We need a closed nose for the inner front corner of each side pod on a driverless forklift. It is joined to the front edge of a 20 mm steel wall, 415 mm high, centred on the nose and starting at the same foot level.

Heights are from the foot, sideways sizes from the wall's middle, outward positive. The front carries a light sensor at 95 up and 10 out, on two M4 screws 32 apart vertically, with its cable leaving between them. Above it a cover strip takes M4 screws at 190 and 387 up, also 10 out. The cable leaves the outward side at 350 up, through a bush for a 14 mm hole.

Room: 45 toward the bay, 75 outward, 125 ahead of the wall, 415 high including a 4 mm closing cap. Indoor use, with occasional knocks. There is a left and a right pod; 24 noses a year in all.

A closed section gives the nose a flat front for the sensor, a way for its cable inside, and stiffness against knocks. Box tube of 60 x 100 x 4 in S235 is a usual stock size, fits the room, welds straight to the wall's edge, and needs only sawing to 406 mm, drilling and tapping. With the 4 mm cap it ends 5 mm under the wall's top. A tube 110 mm deep would fit too, but is not a usual stock size. The back sits on the wall's edge, and the front with sensor and strip stands 100 mm ahead of it, 25 mm inside the room. I ask the cap's designer for a cap of 60 x 100, to match.

The 4 mm wall takes the M4 threads directly, one diameter deep, which is enough for a sensor and a strip. An 11 mm hole between the sensor's screws lets the cable in, and a 14 mm hole in the outward side lets it out at 350.

The sensor sits 10 mm off centre, so left and right would differ. I drill the sensor and strip holes through both front and back. Turned half round, the same post then fits the other pod, and the shop makes one kind.

The spare holes at the back lie right where the wall's outward face meets the post, and a full-length weld there would run into them. So I leave that weld out from 65 to 125 up, from 180 to 200, and above 375; this leaves 295 mm of it, and the weld on the bay side runs the full height.

CAD program (CadQuery, mm):

```python
"""Pod post. Its foot stands on z = 0, and +x is outward; the heights in the constants count from the ground, WALL_Z below the foot.
The sensor and strip holes run through front and back, so that it fits either pod; the cable's outlet is in the outward side only.
The weld along the wall's outward face is left out at the spare holes: from 65 to 125, from 180 to 200 and above 375 over the foot."""

import cadquery as cq

WALL_Z = 45
POST_W = 60
POST_D = 100
POST_WALL = 4
POST_TOP = 451
POST_SENSOR, POST_SCREW_Z, POST_OUTLET_Z = (10, 140), (235, 432), 395
CABLE_HOLE = 14


def box_section(w, h, wall, length):
    low = (True, True, False)
    outer = cq.Workplane("XY").box(w, h, length, centered=low).edges("|Z").fillet(2 * wall)
    inner = cq.Workplane("XY").box(w - 2 * wall, h - 2 * wall, length, centered=low).edges("|Z").fillet(wall)
    return outer.cut(inner)


x, z = POST_SENSOR[0], POST_SENSOR[1] - WALL_Z
front = cq.Workplane("XZ", origin=(0, -POST_D / 2, 0))
side = cq.Workplane("YZ", origin=(POST_W / 2, 0, 0))

post = (
    box_section(POST_W, POST_D, POST_WALL, POST_TOP - WALL_Z)
    .copyWorkplane(front)
    .pushPoints([(x, z + a * 16) for a in (-1, 1)])
    .hole(4)
    .copyWorkplane(front)
    .pushPoints([(x, z)])
    .hole(11)
    .copyWorkplane(front)
    .pushPoints([(x, h - WALL_Z) for h in POST_SCREW_Z])
    .hole(4)
    .copyWorkplane(side)
    .pushPoints([(0, POST_OUTLET_Z - WALL_Z)])
    .hole(CABLE_HOLE, POST_WALL)
)

result = post
```
